- 1,000 a year, one for each corner of a tubular steel base frame on casters.
- Job: join the caster's threaded boss to the frame.
- Datum: the caster's swivel axis. The 22 mm frame tube passes on two sides at right angles, its centre lines 26 mm from the axis, with a 35 mm bend between them.
- The boss stands on top: 20 mm diameter, with a 17 mm spigot 2 mm long pointing down. The caster's shoulder is drawn up from below.
- At one corner a 12 mm upright rod also stands on the part, 34 mm from the axis along one tube, toward the middle of the frame. All four parts should be interchangeable.
- Worst wheel load 640 N, acting 40 mm off the axis in any direction.
- Wet floors and disinfectant.

The load is a moment: 640 N x 40 mm = 26 N·m, which must pass from the boss to both tubes. A flat gusset under the corner does that with one laser cut and no bend. It is S235, because it is welded to tube, boss and rod, and it is coated with the frame.

At 5 mm thick, a section through the hole is about 60 mm wide net and has 249 mm³, so the stress is 103 MPa without counting the boss.

The outer edges end 3 mm past the tubes' centre lines. The tube overhangs them there and leaves a corner for the weld. The legs run 48 mm inward, which lengthens the welds and gives the rod a seat at whichever corner needs it. A slanting edge removes the idle inner corner. The 17.3 mm hole centres the boss by its spigot before welding.

The part in OpenSCAD (millimetres):

```openscad
// Caster plate.

$fn = 192;

LOW_BEND = 35;
LOW_X = 428;
LOW_Y = 330;
CASTER_X = 402;
CASTER_Y = 304;
GUSSET_T = 5;
GUSSET_LEG = 48;
GUSSET_TIP = 2;
BOSS_PILOT_D = 17;
PILOT_PLAY = 0.3;

TIP_R = 5;
BEND_R = LOW_BEND + 3;
eps = 0.01;

x = LOW_X - CASTER_X + 3;
y = LOW_Y - CASTER_Y + 3;

module outline() {
    difference() {
        offset(r = TIP_R) offset(delta = -TIP_R)
            polygon([
                [x, y],
                [-GUSSET_LEG, y],
                [-GUSSET_LEG, -GUSSET_TIP],
                [-GUSSET_TIP, -GUSSET_LEG],
                [x, -GUSSET_LEG]
            ]);
        // large round at the bend
        translate([x - BEND_R, y - BEND_R])
            difference() {
                square(BEND_R + eps);
                circle(r = BEND_R);
            }
        // boss pilot
        circle(d = BOSS_PILOT_D + PILOT_PLAY);
    }
}

linear_extrude(height = GUSSET_T) outline();
```
